This piece is a quarter of the deck frame that joins a survey boat's hull to its folding floats: half a cross beam and half a lengthwise rail. Make 200 a year.

Datum: the beam's axis where it crosses the boat's centreline. All in mm.
- Arm hinge: 152 outboard, 6 mm pivot screw. The arm has two leaves, 3.7 thick, centred 3.8 either side of the beam's axis. A spring stack, 13 across and 1.8 deep, presses on each outer face. The arm swings from hanging to level, and needs a stop at both ends.
- Rail: 105 outboard, meeting its neighbour 247 along.
- Joining bars inside beam and rail: 12 wide, 16 high, held by M4 screws 47 from the centreline and 12 from the rail's end.
- Hull: M5, 16 along and 12 outboard, varying 2.3 each way lengthwise.
- Handle: M5, 62.5 from the rail's end. Mast foot: M5, 14 outboard.

The arm brings 8.5 N m and lifts the hinge with 38 N. Outdoors and wet.

Hinge leaves, screw seats and two channels in one piece call for injection moulding, in PA6 with 30% glass for stiffness.

Beam and rail are channels open below, 19 x 20 mm with walls of about 3.3 mm, a 4 mm roof and 2 mm ribs. At the beam bar's screw, 8.5 + 38 x 0.105 = 12.5 N m makes about 25 MPa, with the screw's countersunk hole taken out of the roof. The channels are 12.3 mm wide inside, so the joining bars slide in; their open ends flare by 3.5 degrees, which leads the bars in and gives the mould a place to shut.

The hinge end has three leaves between 4 mm slots. The slots run 28 mm in, so that the leaves can bend and grip the arm. Each outer leaf has a well for its springs, open below so that it drains and needs no slide. The beam's end is square above the pivot as the level arm's stop, and round below to let it swing. The flat underside inboard of the pivot stops the arm where it hangs.

The hull's screw sits in a cup beside the beam, in a slot 10.1 x 5.5 mm that takes the 2.3 mm of travel.

CAD program (CadQuery, mm):

```python
"""Frame quarter left."""

import math
import cadquery as cq

BEAM_X = (395, 889)
HALF_SPAN = (BEAM_X[1] - BEAM_X[0]) / 2
BAR_W, BAR_H, BAR_EDGE_R = 19, 20, 2.5
HINGE_Y = 152
RAIL_Y = 105
MIDDLE_LEAF = 3.6
LEAF_SLOT = 4
LEAF_L = 28
PIVOT_D = 6
SPRING_T = 0.7
SPRING_CONE = 0.3
SPRING_NEST, SPRING_SQUEEZE, SPRING_SHIM, SPRING_WELL_D = 2, 0.2, (7, 13, 0.3), 13.2
SPRING_WELL_L = SPRING_SHIM[2] + SPRING_NEST * SPRING_T + SPRING_CONE - SPRING_SQUEEZE
DRAFT, CHANNEL_W, CHANNEL_TOP, CHANNEL_R, RIB_T = 0.6, 12.3, 6, 1, 2  # beams, rails and arms are ribbed channels, open below
BEAM_BAYS = (-5, 59, 95, 131)
RAIL_BAYS = (8.5, 49, 89, 129, 169, HALF_SPAN + 5)
MOUTH_L, MOUTH_EASE, SHUT_OFF_DRAFT = 5, 0.3, 3.5  # a channel's open end is flared: the mould shuts off there, and it leads the splice in
KNUCKLE_END = HINGE_Y + BAR_H / 2 + 0.1
PIVOT_HOLE = PIVOT_D + 0.1
WASHER_M5 = (5.3, 10, 1)
SHRINK_TRAVEL = 2.3  # each way, at each beam: together the two beams take up 1% of the 462 between their hull screws
BOLT_SLOT_L = 5.5 + 2 * SHRINK_TRAVEL
BOLT_WELL_L = WASHER_M5[1] + 2 * SHRINK_TRAVEL
DECK_BOLT, CUP_SIZE, CUP_WALL, SEAT_T = (16, 12), (BOLT_WELL_L, 17), 3, 4  # a cup on each half beam takes a deck bolt: inboard, and off the centreline
SPLICE_H = BAR_H / 2 + CHANNEL_TOP
BEAM_TIE_Y = 47
RAIL_TIE_X = 12
FOOT_SCREW_Y, HANDLE_SCREW_X = 14, 62.5
CLEAR = {3: 3.4, 4: 4.5, 5: 5.5}  # clearance holes
SIDES = (-1, 1)


def tan(degrees):
    return math.tan(math.radians(degrees))


def outline(*corners):
    """A polygon through (u, v) or (u, v, radius) corners."""
    sketch = cq.Sketch().polygon([c[:2] for c in (*corners, corners[0])])
    for corner in corners:
        if len(corner) > 2:
            nearest = cq.selectors.NearestToPointSelector((*corner[:2], 0))
            sketch = sketch.reset().vertices(nearest).fillet(corner[2])
    return sketch.reset()


def flared(length, width, radius, depth, lean):
    """A rounded rectangle at z = 0, widening by the lean on its way to z = depth."""
    more = abs(depth) * tan(lean)
    wide_end = cq.Sketch().rect(length + 2 * more, width + 2 * more).vertices().fillet(radius + more).reset()
    return cq.Workplane("XY", origin=(0, 0, depth)).placeSketch(wide_end).extrude(-depth, taper=lean)


def bays(stations, rib):
    """The middle and the length of each bay between ribs."""
    return [((a + b) / 2, b - a - rib) for a, b in zip(stations, stations[1:])]


def frame_core(length, ease=0, lean=DRAFT):
    """The core of one bay, along x."""
    return (
        flared(length, CHANNEL_W + 2 * ease, 2 * CHANNEL_R, -SPLICE_H - ease - 1, lean)
        .faces(">Z").edges().fillet(CHANNEL_R)
        .translate((0, 0, CHANNEL_TOP + ease))
    )


def spring_cores():
    """The cores of the disc springs' wells, one in each outer leaf. A well is open below, so it drains and needs no slide"""
    r, low, lean = SPRING_WELL_D / 2, -BAR_H / 2 - 1, math.radians(SHUT_OFF_DRAFT)
    foot_y = r / math.cos(lean) - low * math.tan(lean)
    flank_y, flank_z = r * math.cos(lean), r * math.sin(lean)
    floor = [(BAR_W / 2 - SPRING_WELL_L - (r - z) * tan(DRAFT), z) for z in (-low, low)]
    side = (
        cq.Workplane("XZ")
        .polyline([*floor, *[(BAR_W / 2 + 2 - z * math.tan(lean), z) for z in (low, -low)]])
        .close()
        .extrude(BAR_H, both=True)
    )
    core = (
        cq.Workplane("YZ")
        .moveTo(foot_y, low)
        .lineTo(flank_y, flank_z)
        .threePointArc((0, r), (-flank_y, flank_z))
        .lineTo(-foot_y, low)
        .close()
        .extrude(BAR_W)
        .intersect(side)
    )
    return core.union(core.mirror("YZ"))


def frame_cores():
    cores = spring_cores().translate((0, -HINGE_Y, 0))
    for y, length in bays(BEAM_BAYS, RIB_T):
        cores = cores.union(frame_core(length).rotate((0, 0, 0), (0, 0, 1), 90).translate((0, -y, 0)))
    for x, length in bays(RAIL_BAYS, RIB_T):
        cores = cores.union(frame_core(length).translate((x, -RAIL_Y, 0)))
    mouth = frame_core(2 * MOUTH_L, MOUTH_EASE, SHUT_OFF_DRAFT)
    return (
        cores
        .union(mouth.rotate((0, 0, 0), (0, 0, 1), 90))
        .union(mouth.translate((HALF_SPAN, -RAIL_Y, 0)))
    )


def frame_moulding():
    """Half a beam along -y with its knuckle, and half a rail along +x; their middle height is z = 0."""
    h, lean = BAR_H / 2, BAR_H / 2 * tan(DRAFT)
    # the outline is drawn at the bottom, where the draft makes it widest
    w = BAR_W / 2 + lean
    cup_x = DECK_BOLT[0] + CUP_SIZE[0] / 2 + CUP_WALL + lean
    cup_y = -DECK_BOLT[1] - CUP_SIZE[1] / 2 - CUP_WALL - lean
    beyond = -KNUCKLE_END - 5
    quarter = (
        cq.Workplane("XY", origin=(0, 0, -h))
        .placeSketch(outline(
            (-w, 0), (-w, beyond), (w, beyond), (w, -RAIL_Y - w, 3 - lean), (HALF_SPAN, -RAIL_Y - w),
            (HALF_SPAN, -RAIL_Y + w), (w, -RAIL_Y + w, 3 - lean), (w, cup_y, 2 - lean), (cup_x, cup_y, 8 + lean), (cup_x, 0),
        ))
        .extrude(BAR_H, taper=DRAFT)
        .edges(cq.selectors.BoxSelector((-BAR_W, -KNUCKLE_END, h - 1), (HALF_SPAN - 1, -1, h + 1)))
        .fillet(BAR_EDGE_R)
    )

    # round below, for the arm's shoulder to swing by; square above, as its stop
    knuckle = (
        cq.Workplane("YZ")
        .placeSketch(outline(
            (1, -h - 1), (1, h + 1), (-HINGE_Y, h + 1), (-HINGE_Y, h), (lean - KNUCKLE_END, h, 2),
            (-lean - KNUCKLE_END, -h, h + 1), (5 - HINGE_Y, -h), (5 - HINGE_Y, -h - 1),
        ))
        .extrude(HALF_SPAN + 1, both=True)
    )
    quarter = quarter.intersect(knuckle).cut(frame_cores())

    # slots for the arm's leaves
    leaf_slots = (
        cq.Workplane("XY", origin=(0, 0, BAR_H))
        .pushPoints([(s * (MIDDLE_LEAF + LEAF_SLOT) / 2, -KNUCKLE_END) for s in SIDES])
        .rect(LEAF_SLOT + 4 * lean, 2 * LEAF_L)
        .extrude(-2 * BAR_H, taper=DRAFT)
    )
    quarter = quarter.cut(leaf_slots)

    cup = flared(*CUP_SIZE, 4, BAR_H, 1).translate((DECK_BOLT[0], -DECK_BOLT[1], SEAT_T - h))
    more = (SEAT_T + 1) * tan(DRAFT)
    bolt_slot = (
        cq.Workplane("XY", origin=(DECK_BOLT[0], -DECK_BOLT[1], SEAT_T + 1 - h))
        .slot2D(BOLT_SLOT_L + 2 * more, CLEAR[5] + 2 * more)
        .extrude(-SEAT_T - 1, taper=DRAFT)
    )
    quarter = quarter.cut(cup).cut(bolt_slot)

    quarter = (
        quarter.copyWorkplane(cq.Workplane("XY", origin=(0, 0, h)))
        .pushPoints([(HALF_SPAN - HANDLE_SCREW_X, -RAIL_Y)])
        .hole(CLEAR[5])
        .pushPoints([(0, -BEAM_TIE_Y), (HALF_SPAN - RAIL_TIE_X, -RAIL_Y)])
        .cskHole(CLEAR[4], 2 * 4.5, 90, h)
    )

    for s in SIDES:  # finger scoops under the handle
        scoop = (
            cq.Workplane("XZ", origin=(HALF_SPAN, -RAIL_Y + s * (BAR_W / 2 + 2), h + 3))
            .placeSketch(outline((-48, 0), (-48, 2), (-32, 7, 30), (1, 7), (1, 0)))
            .revolve(360, (0, 0, 0), (1, 0, 0))
        )
        quarter = quarter.cut(scoop)
    return quarter


pivot_hole = cq.Workplane("YZ", origin=(0, -HINGE_Y, 0)).circle(PIVOT_HOLE / 2).extrude(BAR_W, both=True)
foot_hole = cq.Workplane("YZ", origin=(-BAR_W / 2, -FOOT_SCREW_Y, 0)).circle(CLEAR[5] / 2).extrude(BAR_W / 2, both=True)

result = frame_moulding().cut(pivot_hole).cut(foot_hole)
```
